Inside a drone's fuselage, a flat floor carries the power board, a radio and a voltage regulator, and ties in two upright side frames. Positions are x forward and y sideways from a datum on the centre line. The floor rests on M3 threaded bosses at x -150 and 24, y ±20, and on a ledge from x 96. It goes in from the front, sliding over webs that stand level with its underside at x 24 and 105.

The power board stands on M3 tapped standoffs at x -68 and 14, y ±28. The frames are 2.5 mm thick, at y ±41.5, with tabs 24 mm long centred on x ±65. They are glued to the wing spars above, and two battery packs of 2.15 kg each stop against their front edges. The radio's 44 x 30 mm pad is centred on x 66, y -21, and the 50 x 18 mm regulator on x 66, y 28.5. The room is 100 mm wide and runs from x -170 to 105. The equipment weighs under 0.3 kg and sees 3 g. Twenty are needed a year.

A flat plate with holes and slots suits routing, and phenolic laminate is stiff and insulating under a power board. I make it 263 x 96 x 3 mm.

The way in decides the underside. Screw heads under the standoffs would strike the webs as the plate slides back, so those four holes are countersunk from below. The four fixing holes are plain, 3.4 mm, with their screws from above.

A round cutter leaves round slot ends. The frame slots are therefore 27.1 mm long overall, which gives 24.3 mm of straight length for a 24 mm tab, and they are 2.8 mm wide for the 2.5 mm frames and glue.

The equipment's load is below 10 N even at 3 g. At the same 3 g the packs can push the frames back with 4.3 x 3 x 9.81 = 127 N. If the plate took all of that and the spars none, its narrowest section, two strips of 13 x 3 mm, would see only 1.6 N/mm², so much of the plate can go. A 66 x 56 mm window lies under the board and a 56 x 70 mm one behind it, and a 50 x 14 mm slot runs between radio and regulator. Together they remove about a third of the area and still leave 13 mm strips along the sides.

The model, in CadQuery:

```python
"""Deck."""

import cadquery as cq

BOND = 0.3
CLEAR = {2: 2.4, 2.2: 2.6, 3: 3.4, 4: 4.5}  # clearance holes
SINK_HEAD = 2.24  # countersunk head over thread, ISO 10642
BEARERS_X = (-150, 24, 105)
DECK_X, DECK_W, DECK_T = (-159, 104), 96, 3
DECK_HOLES = [(x, y) for x in BEARERS_X[:2] for y in (-20, 20)]
SIDE_Y, SIDE_T, SIDE_TABS_X, SIDE_TAB = 41.5, 2.5, (-65, 65), 24
BOARD_X = -27
BOARD_HOLES = [(x, y) for x in (-41, 41) for y in (-28, 28)]  # under the power board's standoffs
RADIO_X = 66


def rounded_plate(x, length, width):
    return (
        cq.Workplane("XY")
        .box(length, width, DECK_T, centered=(True, True, False))
        .edges("|Z")
        .fillet(6)
        .translate((x, 0, 0))
    )


deck = (
    rounded_plate(sum(DECK_X) / 2, DECK_X[1] - DECK_X[0], DECK_W)
    .cut(rounded_plate(BOARD_X, 66, 56))
    .cut(rounded_plate(-112, 56, 70))
)

slots = (
    cq.Workplane("XY")
    .pushPoints([(x, y) for x in SIDE_TABS_X for y in (-SIDE_Y, SIDE_Y)])
    .slot2D(SIDE_TAB + SIDE_T + 0.6, SIDE_T + BOND)
    .extrude(DECK_T)
    .pushPoints([(RADIO_X, 7)])
    .slot2D(50, 14)
    .extrude(DECK_T)
)
holes = cq.Workplane("XY").pushPoints(DECK_HOLES).circle(CLEAR[3] / 2).extrude(DECK_T)

deck = (
    deck.cut(slots)
    .cut(holes)
    .faces("<Z")
    .workplane(origin=(BOARD_X, 0, 0))
    .pushPoints(BOARD_HOLES)
    .cskHole(CLEAR[3], 3 * SINK_HEAD, 90)
)

result = deck
```
